The forearm of a welding robot is a beam with an open side, where two belts run. It needs a lid.

Datum: wrist axis, on the beam's flat rim; y runs toward the elbow.
- Rim, half height: 54 mm up to y = 80, 58 at 220, 65 at 395, 75 at 495, 76 at 547, where the lid ends. The wrist end is rounded, to y = −54.
- M4 threads in the rim, 10 mm deep: (−45, 0), (105, ±45.5), (250, ±51.5), (372, ±56), (505, ±66).
- Inside, standing out from the rim: a 64 mm pulley to 27.5 mm at y = 0; a motor shaft to 27 mm at y = 327; a 22 mm pulley to 27.5 mm at y = 416.
- Nothing may touch the belts.
- Spatter, dust and splashes, IP54; knocks against fixtures.
- It comes off for belt service.
- 400 a year, as light as is practical.

The lid is a long, curved shell that must seal on a flat rim and shrug off spatter and knocks. Thermoformed plastic would burn, and folded sheet wouldn't follow the outline. I sand-cast it in A356 over a core, with 5 mm walls, and face the rim in one cut so that liquid gasket can seal it.

The crown stands 35 mm out from the rim at the wrist. Less the wall, that leaves 30 mm inside, 2.5 mm over the middle of the large pulley and about 1.5 mm over its edge. At the small pulley the crown is 34 mm out and the gap is 1.5 mm. Toward the elbow, beyond the drives, it falls away.

Nine screw bosses of 6 mm radius run out into the walls, so they draw from the core and stay clear of the belts. The screw heads are sunk in 8 mm counterbores and clamp 6 mm of metal, so they don't catch, and an M4 × 14 screw has 8 mm of thread. At the wrist end, y = −45, the shell beside the hole rises to about 34.5 mm. A counterbore cut from 34 mm out would leave a lip up to about half a millimetre thick over the hole's inner side, in the way of the 7 mm head. So the counterbores start 36 mm out from the rim, 1 mm clear of the crown.

The part in FreeCAD (millimetres):

```python
"""Forearm cover. The origin lies on the wrist axis, 92 mm inside the beam's rim: the rim is at x = -92, and the cover stands out from it toward -x."""

import math
import FreeCAD as App
import Part
from FreeCAD import Vector

CLEARANCE = {3: 3.4, 4: 4.5, 5: 5.5, 6: 6.6, 8: 9, 10: 11, 16: 18}
X, Y, Z = Vector(1, 0, 0), Vector(0, 1, 0), Vector(0, 0, 1)


def frame(origin, z_dir, x_dir):
    """A placement from its origin, normal and x direction."""
    return App.Placement(origin, App.Rotation(x_dir, z_dir.cross(x_dir), z_dir, "ZXY"))


STOCK = 3
END_STOCK = 5
END_DRAFT = 1.1
RIM, COVER_WALL, FOREARM_END = -92, 5, 555
FOREARM_ROWS = [(-54, 54, -63, 6, -127, 5), (20, 54, -63, 6, -127, 5), (80, 54, -58, 6, -127, 4), (140, 55, -46, 6, -127, 3.4), (220, 58, -33, 6, -126, 3),
                (305, 62, -23, 6, -126, 3), (395, 65, -22, 6, -126, 3), (430, 67, 4, 5, -126, 3), (465, 72, 48, 4, -124, 3),
                (495, 75, 71, 3.6, -120, 3), (FOREARM_END + END_STOCK + 1, 76, 76, 4.4, -113, 3)]
FOREARM_COVER_SCREWS = [(-45, 0), *((y, s * z) for y, z in ((105, 45.5), (250, 51.5), (372, 56), (505, 66)) for s in (1, -1))]
FOREARM_COVER_SEAT = 6
BOSS_R = 6
FOREARM_COVER_SPOTS = [Vector(RIM, y, z) for y, z in FOREARM_COVER_SCREWS]


def spline(points, first, last):
    """A cubic curve through the points, one unit of parameter apart, with the given end derivatives."""
    end = len(points) - 1
    factors, slopes = [0.0], [first]
    for k in range(1, end):
        f = 1 / (4 - factors[-1])
        slopes.append(((points[k + 1] - points[k - 1]) * 3 - slopes[-1]) * f)
        factors.append(f)
    slopes.append(last)
    for k in range(end - 1, 0, -1):
        slopes[k] = slopes[k] - slopes[k + 1] * factors[k]
    poles = [points[0], points[0] + first * (1 / 3)]
    for k in range(1, end):
        poles.append((points[k] + slopes[k] * (1 / 3)) * 2 - (points[k + 1] - slopes[k + 1] * (1 / 3)))
    poles += [points[end] - last * (1 / 3), points[end]]
    curve = Part.BSplineCurve()
    curve.buildFromPolesMultsKnots(poles, [4] + [1] * (end - 1) + [4], [float(k) for k in range(end + 1)], False, 3)
    return curve


def section(x, y0, y1, z0, z1, n, mid, slope):
    """The outline across X at x, below the parting: y0 to y1 wide at height mid, down to z0. n: 2 an ellipse, 6 nearly square. It leans in by slope, the draft."""
    y, half, high = (y0 + y1) / 2, (y1 - y0) / 2, z0 - mid
    lean = min(slope * abs(high), 0.6 * half)
    turns = [k * math.pi / 400 for k in range(401)]
    rise = [abs(math.sin(t)) ** (2 / n) if 0 < k < 400 else 0 for k, t in enumerate(turns)]
    fine = [Vector(x, y + (half - lean * r) * math.copysign(abs(math.cos(t)) ** (2 / n), math.cos(t)), mid + high * r) for t, r in zip(turns, rise)]
    run = [0.0]
    for a, b in zip(fine, fine[1:]):
        run.append(run[-1] + (b - a).Length)
    points = [fine[0]]
    for k in range(1, 12):
        s = run[-1] * k / 12
        i = max(j for j in range(400) if run[j] <= s)
        points.append(fine[i] + (fine[i + 1] - fine[i]) * ((s - run[i]) / (run[i + 1] - run[i])))
    points.append(fine[-1])
    size = run[-1] / 12 / math.hypot(lean, high)
    first, last = [Vector(0, -lean, way * high) * size for way in (1, -1)]
    line = Part.LineSegment(Vector(x, y0, mid), Vector(x, y1, mid))
    return Part.Wire([spline(points, first, last).toShape(), line.toShape()])


def rounded(s, depth, how):
    """Rows that close the end s over depth: a barrel about "z", or "flat" with an edge of that radius."""
    x, y0, y1, z0, z1, n, mid = s
    y, out = (y0 + y1) / 2, []
    for f in (0.12, 0.2, 0.3, 0.4, 0.5, 0.6, 0.7, 0.8, 0.87, 0.93, 0.97, 0.99, 1):
        fy, fz = {"z": (f, 1 - (1 - f) ** 4 * 1.3), "flat": (1, 1)}[how]
        edge = abs(depth) * (1 - f) * (how == "flat")
        out.append((x + depth * (1 - math.sqrt(1 - f * f)), y + (y0 - y) * fy + edge, y + (y1 - y) * fy - edge, mid + (z0 - mid) * fz + edge, mid + (z1 - mid) * fz - edge, n, mid))
    return out


def even(rows):
    """Rows at even steps, on curves that pass through the given ones and never overshoot them."""
    steps = [math.hypot(b[0] - a[0], max(abs(v - u) for u, v in zip(a[1:5], b[1:5]))) for a, b in zip(rows, rows[1:])]
    rates = [[(v - u) / h for u, v in zip(a, b)] for a, b, h in zip(rows, rows[1:], steps)]
    slopes = [rates[0], *([2 * p * q / (p + q) if p * q > 0 else 0 for p, q in zip(a, b)] for a, b in zip(rates, rates[1:])), rates[-1]]
    out, count = [], min(max(round(sum(steps) / 15), 20), 40)
    for i in range(count):
        s, k = i * sum(steps) / (count - 1), 0
        while k < len(steps) - 1 and s > steps[k]:
            s, k = s - steps[k], k + 1
        t, h = s / steps[k], steps[k]
        out.append(tuple((1 + 2 * t) * (1 - t) ** 2 * a + t * (1 - t) ** 2 * h * p + t * t * (3 - 2 * t) * b + t * t * (t - 1) * h * q
                         for a, b, p, q in zip(rows[k], rows[k + 1], slopes[k], slopes[k + 1])))
    return out


def laid(rows, wall, start, end):
    """The rows, drawn in by the wall and with their ends closed."""
    if wall:
        def slope(k, i):
            a, b = rows[max(k - 1, 0)], rows[min(k + 1, len(rows) - 1)]
            return (b[i] - a[i]) / (b[0] - a[0])
        rows = [(r[0], *(r[i] + wall * math.hypot(1, slope(k, i)) * (1 if i % 2 else -1) for i in range(1, 5)), *r[5:]) for k, r in enumerate(rows)]
    for way, how in ((1, start), (-1, end)):
        first, rest = (rows[0], rows[1:]) if way > 0 else (rows[-1], rows[-2::-1])
        first = (first[0] + way * wall, *first[1:])
        rows = (rounded(first, way * max(how[0] - wall, 1), how[1]) + rest)[::way]
    return even(rows)


def body(rows, wall, start, end, at, draft=2.0):
    """A smooth solid along X through rows (x, y0, y1, z0, z1, n, mid), below the parting at mid. With wall: the room inside."""
    rows = [(*r[:6], r[6] + bool(wall)) for r in laid(rows, wall, start, end)]
    near = [(rows[max(k - 1, 0)], rows[min(k + 1, len(rows) - 1)]) for k in range(len(rows))]
    steep = [min(math.hypot(1, max(abs(b[1] - a[1]), abs(b[2] - a[2])) / (b[0] - a[0])), 4) for a, b in near]
    wires = [section(*r, math.tan(math.radians(draft)) * s).transformed(at.toMatrix()) for r, s in zip(rows, steep)]
    return Part.makeLoft(wires, True, False, False, 8)


ALONG_Y = frame(Vector(0, 0, 0), X, Y)  # rows run along y, are as wide as z, and part across x


def rib(at, way, to_wall, height):
    """A screw boss that ends at a place and runs out sideways into the wall."""
    foot = BOSS_R + height * math.tan(math.radians(END_DRAFT))
    nose = Part.makeCone(foot, BOSS_R, height, Vector(0, 0, 0), Z, 180)
    nose.rotate(Vector(0, 0, 0), Z, 90)
    profile = Part.makePolygon([Vector(0, -foot, 0), Vector(0, foot, 0), Vector(0, BOSS_R, height), Vector(0, -BOSS_R, height), Vector(0, -foot, 0)])
    lug = nose.fuse(Part.Face(profile).extrude(X * 16)).removeSplitter()
    return lug.transformed(frame(at - way * height, way, to_wall).toMatrix())


def forearm_cover_pattern(wall=0):
    rows = [(min(y, FOREARM_END - 8), -h, h, crown, RIM + 10, n, RIM + STOCK) for y, h, _, _, crown, n in FOREARM_ROWS]
    return body(rows, wall, start=(54, "z"), end=(18, "flat"), at=ALONG_Y)


def forearm_cover_core():
    room = forearm_cover_pattern(COVER_WALL)
    ribs = [rib(spot + X * (STOCK + 2), X, Z * math.copysign(1, spot.z) if spot.z else Y * -1, 40) for spot in FOREARM_COVER_SPOTS]
    return room.cut(ribs)


cover = forearm_cover_pattern().cut(forearm_cover_core())

# the rim, machined flat
width, height = FOREARM_END + 80, 170
cover = cover.cut(Part.makeBox(10, width, height, Vector(RIM, FOREARM_END / 2 - 26 - width / 2, -height / 2)))

drills = []
for spot in FOREARM_COVER_SPOTS:
    seat = spot - X * FOREARM_COVER_SEAT
    shank = Part.makeCylinder(CLEARANCE[4] / 2, FOREARM_COVER_SEAT + 1.5, seat - X, X)
    head = Part.makeCylinder(8 / 2, 30, seat, X * -1)  # the counterbores start outside the crown
    drills.append(shank.fuse(head))
cover = cover.cut(drills).removeSplitter()

result = cover
Part.show(result)
```
